The bottom half of a shielded data plug's housing supports the circuit card and anchors the cable. Sizes in mm: x from the middle, y back from the nose's tip, z up from the nose's underside.
- Card: 13.5 wide (11.6 ahead of y 7.0), 1.0 thick, underside at z 2.14, y 0.6 to 33.6. Edge notches 1.5 wide at y 14 (left) and y 20 (right) reach in to x 5.15.
- Port socket: its feet need the floor clear outside x ±4.5, back to y 6.4.
- Upper shell: nose walls 13.9 apart; two lips, tops at z 0.75, x 5.8 to 7.4, y 6.4 to 8.4, must hook this part. The seam climbs from z 3.4 at y 30 to 6.2 at y 54, and drops to 4.0 at the rear wall, from y 63.6. The nose walls, 15.9 over their outsides, run on into this part to y 33.5 and down to z 0.1. A saddle 10.0 wide, y 54.4 to 58.6, reaches down to z 4.1 and presses on the ferrule from above.
- Gasket: 0.9 thick, seated 0.25 deep, ending at y 28.5.
- Two 2.0 rivets at x ±7.3, y 56.5, set flush underneath.
- Ferrule: hexagon 7.1 across flats, wall 0.5, axis z 4.0, y 55.8 to 63.8, pulled rearward with 89 N; jacket 6.5.
- Must conduct. Neighbouring plugs at 19.01. 200,000 a year.

The part must conduct, carry 89 N and hold many small locating features, at a volume that pays for a die. I choose nickel-plated zinc, hot-chamber die cast. Everything is shaped along one pull, so a two-part die does it.

The body is 18.7 wide with 1.2 walls at the seam. The nose's floor is 0.65 thick, thickened by 0.25 over the gasket's groove, and narrows to 8.85 beside the socket's feet. Two ledges carry the card. Pins of 1.4 on them enter the notches with 0.05 a side. The ledges' front ends are undercut from below to z 0.71, so they grip the lips by 0.04.

A bulkhead at y 54.4 to 58.6 seats the ferrule. Two ribs pinch it by 0.04 a side for a sure earth. The 1.5 rear wall takes the pull: 89 N on half the ferrule's end, about 5.7 mm², is 16 MPa. Its 6.2 bore bites the jacket and flares at the exit. Recesses 1.2 deep hide the rivets' set ends.

CAD program (FreeCAD, mm):

```python
"""Lower shell."""

import FreeCAD as App
import Part
from FreeCAD import Vector
from math import cos, radians, sin, tan

NOSE_W, NOSE_H, NOSE_L, TIP_CHAMFER = 17.14, 5.54, 28.5, 0.25
BORE_W = 13.9
FLOOR_T = 0.65
SOCKET_L, TONGUE_W, TONGUE_Y = 6.4, 8.85, 0.9  # the floor leaves room for the socket's feet
LIP_END = 8.4
LIP_T = 0.75
TOE_X = 5.65
NIP = 0.04
LEDGE_X = 5.9
LEDGE_W = 1.6
BODY_W = 18.7
BODY_END = 65.3
BOTTOM = -2.1
EDGE_R = 0.3
SEAM_LOW, SEAM_HIGH, SEAM_KNEE = 3.4, 6.2, 54.0
WALL, END_WALL, DRAFT_OUT, DRAFT_IN, CORE_R, FLOOR_R = 1.2, 1.5, 1.0, 2.5, 0.9, 0.4
ROOM_W, ROOM_Y, ROOM_END = BODY_W - 2 * WALL, NOSE_L + END_WALL, BODY_END - END_WALL
RIVET_X = 7.3
RIVET_Y = 56.5
RIVET_HOLE = 2.15
SET_W = 6.0
SET_Z = BOTTOM + WALL
GRIP_Y = RIVET_Y - 2.1
GRIP_END = RIVET_Y + 2.1
SADDLE_W = 10.0
RIB_W = 0.7
FERRULE_RIBS = (56.4, 57.9)
PLAY, FIT = 0.05, 0.15
CARD_T = 1.0
CARD_Z = 2.14
PINS, PIN_D = [(-LEDGE_X, 14.0), (LEDGE_X, 20.0)], 1.4  # staggered, so the card goes in one way up
GASKET_T = 0.9
GASKET_SEAT = 0.25
CABLE_D, CABLE_Z = 6.5, 4.0
BITE = 0.15
FLARE = 0.5
TUBE_D = 8.0
FERRULE_AF = 7.1
FERRULE_L = 8.0
FERRULE_Y = ROOM_END - FERRULE_L

X_AXIS, Y_AXIS, Z_AXIS = Vector(1, 0, 0), Vector(0, 1, 0), Vector(0, 0, 1)


def polygon_face(points):
    return Part.Face(Part.makePolygon(points + points[:1]))


def outline(x0, x1, y0, y1, z, r=0.0):
    """A level rectangle, with round corners if r is given."""
    if not r:
        corners = [Vector(x0, y0, z), Vector(x1, y0, z), Vector(x1, y1, z), Vector(x0, y1, z)]
        return Part.makePolygon(corners + corners[:1])
    centres = [(x1 - r, y1 - r), (x0 + r, y1 - r), (x0 + r, y0 + r), (x1 - r, y0 + r)]
    arcs = [Part.makeCircle(r, Vector(x, y, z), Z_AXIS, 90 * i, 90 * i + 90) for i, (x, y) in enumerate(centres)]
    edges = []
    for i, arc in enumerate(arcs):
        following = arcs[(i + 1) % 4]
        edges += [arc, Part.makeLine(arc.valueAt(arc.LastParameter), following.valueAt(following.FirstParameter))]
    return Part.Wire(edges)


def prism(width, y0, y1, z0, z1, draft=0.0, r=0.0, x=0.0):
    """A block that has its sizes at z0 and narrows toward z1."""
    inset = abs(z1 - z0) * tan(radians(draft))
    x0, x1 = x - width / 2, x + width / 2
    start = outline(x0, x1, y0, y1, z0, r)
    end = outline(x0 + inset, x1 - inset, y0 + inset, y1 - inset, z1, r - inset if r else 0.0)
    return Part.makeLoft([start, end], True, True)


def core(width, y0, y1, z0, z1):
    """A room in a casting, with draft and round corners."""
    block = prism(width, y0, y1, z0, z1, DRAFT_IN, CORE_R)
    return block.makeFillet(FLOOR_R, [e for e in block.Edges if abs(e.CenterOfMass.z - z1) < 1e-4])


def across(points, width):
    """A side profile (y, z), extruded about the middle plane."""
    return polygon_face([Vector(-width / 2, y, z) for y, z in points]).extrude(Vector(width, 0, 0))


def hexagon(flats, y0, y1):
    r = flats / 2 / cos(radians(30))
    corners = [Vector(r * cos(radians(a)), y0, CABLE_Z + r * sin(radians(a))) for a in range(0, 360, 60)]
    return polygon_face(corners).extrude(Vector(0, y1 - y0, 0))


def rod(d, y0, y1):
    return Part.makeCylinder(d / 2, y1 - y0, Vector(0, y0, CABLE_Z), Y_AXIS)


def below_seam(front=NOSE_L, reach=20):
    """All under the sloping, stepped joint between the shells."""
    rear = BODY_END + reach
    return across([(front, -reach), (rear, -reach), (rear, CABLE_Z), (ROOM_END - 0.2, CABLE_Z), (ROOM_END - 0.9, SEAM_HIGH),
                   (SEAM_KNEE, SEAM_HIGH), (ROOM_Y, SEAM_LOW), (front, SEAM_LOW)], BODY_W + 2 * reach)


def cable_seat():
    """The way for the cable with its flared exit, and the hexagon that holds the ferrule against pull, push and twist.
    Two ribs beside the rivets pinch the ferrule all round, and so earth the braid to both shells."""
    r = CABLE_D / 2 - BITE
    flare = Part.makeCone(r, r + FLARE, FLARE, Vector(0, BODY_END - FLARE, CABLE_Z), Y_AXIS)
    seat = hexagon(FERRULE_AF + 0.2, FERRULE_Y - 0.1, ROOM_END)
    for y in FERRULE_RIBS:
        seat = seat.cut(hexagon(TUBE_D, y - RIB_W / 2, y + RIB_W / 2))
    seat = seat.fuse(hexagon(FERRULE_AF - 2 * NIP, FERRULE_Y, GRIP_END))
    return [rod(2 * r, GRIP_Y - 1, BODY_END), flare, seat]


def gasket_groove():
    front = NOSE_L - GASKET_T - PLAY
    return prism(BODY_W, front, NOSE_L, -1, NOSE_H + 1).cut(
        prism(NOSE_W - 2 * GASKET_SEAT, front, NOSE_L, GASKET_SEAT, NOSE_H - GASKET_SEAT)
    )


def nose_notch(front=NOSE_L - 1):
    """The opening in the lower shell's front wall that takes the nose."""
    return prism(ROOM_W, front, ROOM_Y + 3, SEAM_HIGH, 0, DRAFT_IN)


def under_toes():
    """The room for the upper shell's lips."""
    return [prism(3, 0, LIP_END + 0.2, -1, LIP_T - NIP, x=side * (TOE_X + 1.5)) for side in (-1, 1)]


shell = prism(BODY_W, NOSE_L, BODY_END, SEAM_HIGH, BOTTOM, DRAFT_OUT)
shell = shell.makeFillet(EDGE_R, [e for e in shell.Edges if e.CenterOfMass.z < SEAM_HIGH - 0.01])
shell = shell.common(below_seam()).cut(nose_notch())

# the nose's floor, which fills the width between the upper shell's walls, with its tongue under the card's edge
side = BORE_W / 2 - PLAY
floor = prism(2 * side, TONGUE_Y, ROOM_Y + 1, 0, FLOOR_T, DRAFT_IN)

# the drafted spaces beside the tongue, each with a small cone at its inner corner
inset = FLOOR_T * tan(radians(DRAFT_IN))
tongue_x = TONGUE_W / 2
corner = Vector(tongue_x, SOCKET_L, 0)
flank = polygon_face([
    Vector(tongue_x, 0, 0), Vector(side + 1, 0, 0), Vector(side + 1, 0, FLOOR_T), Vector(tongue_x - inset, 0, FLOOR_T)
]).extrude(Vector(0, SOCKET_L, 0))
shoulder = polygon_face([
    Vector(tongue_x, 0, 0), corner, Vector(tongue_x, SOCKET_L + inset, FLOOR_T), Vector(tongue_x, 0, FLOOR_T)
]).extrude(Vector(side + 1 - tongue_x, 0, 0))
corner_cone = Part.makeCone(0, inset, FLOOR_T, corner, Z_AXIS, 90)
corner_cone.rotate(corner, Z_AXIS, 90)
space = flank.multiFuse([shoulder, corner_cone])
floor = floor.cut(space).cut(space.mirror(Vector(0, 0, 0), X_AXIS))

shell = shell.fuse(floor)
shell = shell.cut(across([(TONGUE_Y, 0), (TONGUE_Y + 2 * TIP_CHAMFER, 0), (TONGUE_Y, TIP_CHAMFER)], NOSE_W))

# the gasket's groove, with the floor thickened over it
shell = shell.fuse(
    prism(2 * LEDGE_X, NOSE_L - GASKET_T - WALL, ROOM_Y + 1, FLOOR_T, FLOOR_T + GASKET_SEAT, DRAFT_IN)
)
shell = shell.cut(gasket_groove())

# card ledges, whose front ends are the toes of the hook, and the card's pins
for x, y in PINS:
    shell = shell.fuse(prism(LEDGE_W, SOCKET_L + 0.2, ROOM_Y + 1, FLOOR_T, CARD_Z, DRAFT_IN, x=x))
    shell = shell.fuse(Part.makeCone(PIN_D / 2, PIN_D / 2 - PLAY, CARD_T - 0.1, Vector(x, y, CARD_Z)))
for room in under_toes():
    shell = shell.cut(room)

# rooms before and behind the bulkhead, and the cable's seat
shell = (
    shell.cut(core(ROOM_W, ROOM_Y, RIVET_Y - SET_W / 2 - 1, SEAM_HIGH, SET_Z))
    .cut(core(ROOM_W, GRIP_Y - 6, GRIP_Y, SEAM_HIGH, SET_Z + 1))
    .cut(core(ROOM_W, GRIP_END, ROOM_END, SEAM_HIGH, SET_Z + 1))
    .cut(prism(SADDLE_W + 2 * FIT, GRIP_Y - 1, GRIP_END + 1, SEAM_HIGH, CABLE_Z, DRAFT_IN))
)
for room in cable_seat():
    shell = shell.cut(room)


def recess_outline(r, z):
    """A round end at the rivet, open toward the shell's side."""
    outer = RIVET_X + SET_W
    arc = Part.makeCircle(r, Vector(RIVET_X, RIVET_Y, z), Z_AXIS, 90, 270)
    low, high = Vector(RIVET_X, RIVET_Y - r, z), Vector(RIVET_X, RIVET_Y + r, z)
    low_out, high_out = Vector(outer, RIVET_Y - r, z), Vector(outer, RIVET_Y + r, z)
    return Part.Wire([arc, Part.makeLine(low, low_out), Part.makeLine(low_out, high_out), Part.makeLine(high_out, high)])


# recesses for the rivets' set heads, and their cored holes
recess = Part.makeLoft([
    recess_outline(SET_W / 2, BOTTOM),
    recess_outline(SET_W / 2 - (SET_Z - BOTTOM) * tan(radians(DRAFT_IN)), SET_Z),
], True, True)
shell = shell.cut(recess).cut(recess.mirror(Vector(0, 0, 0), X_AXIS))
for x in (-RIVET_X, RIVET_X):
    shell = shell.cut(
        Part.makeCone(RIVET_HOLE / 2, RIVET_HOLE / 2 + 8 * tan(radians(DRAFT_IN)), 8, Vector(x, RIVET_Y, SET_Z))
    )

result = shell.removeSplitter()
Part.show(result)
```
